On each of four motorised screw axes in a microscope, this part carries the driven end of the lead screw, 7 mm above the floor of a trough, in two flanged ball bearings (4 x 9 x 4 mm, flange 10.3 x 1 mm) whose outermost faces lie 10 mm apart. The trough is 21 mm wide and at least 15.2 mm deep, with an aluminium floor 2 to 3.3 mm thick that a screwdriver reaches from beneath; measured from the screw's shoulder at the first bearing, the motor coupling begins at 13.5 mm, and a shim and lock nut need 2.5 mm before it. The hardest-working axis can push with 200 N in either direction, including when its nut runs up against this part as an end stop, and we need 160 a year for dry indoor use.

Two bearings on a 10 mm length only run freely if their seats are in line, so one reamed 8.99 mm bore goes right through and takes both. An 11 mm recess, 1 mm deep, at each end sinks the flanges flush. Their floors take the 200 N, whichever way it pushes.

The block is milled from 6061-T6, 20 x 14 x 10 mm, which leaves 0.5 mm each side in the trough and puts the bore at half height, 7 mm up. Two M2.5 threads, 15 mm apart, run through its full height and take screws from beneath. They leave 1.75 mm of wall to the bore.

Thrust tries to tip the block over its edge: 200 x 7 / 5 = 280 N, or 140 N a screw. On 3.4 mm² that is 41 MPa. It is tumbled and anodised, with the fits masked.

CAD program (CadQuery, mm):

```python
"""Bearing block. The origin is on the screw's axis, at its shoulder; z runs along the screw toward the motor and y is up, so the trough's floor lies at y = -7."""

import cadquery as cq

AXIS_H, BLOCK_W, BLOCK_T, BLOCK_FOOT = 7, 20, 10, 7.5
BEARING_SEAT = 8.99
BEARING_FLANGE = (10.3, 1)
FLANGE_RECESS = 11

housing = (
    cq.Workplane("XY")
    .box(BLOCK_W, 2 * AXIS_H, BLOCK_T, centered=(True, True, False))
    .faces(">Z").workplane()
    .cboreHole(BEARING_SEAT, FLANGE_RECESS, BEARING_FLANGE[1])
    .faces("<Z").workplane()
    .circle(FLANGE_RECESS / 2).cutBlind(-BEARING_FLANGE[1])
    .edges(cq.selectors.RadiusNthSelector(0)).chamfer(0.3)
    # Where screws come up through the floor
    .faces("<Y").workplane(origin=(0, 0, BLOCK_T / 2))
    .pushPoints([(-BLOCK_FOOT, 0), (BLOCK_FOOT, 0)])
    .hole(2.5)
)

result = housing
```
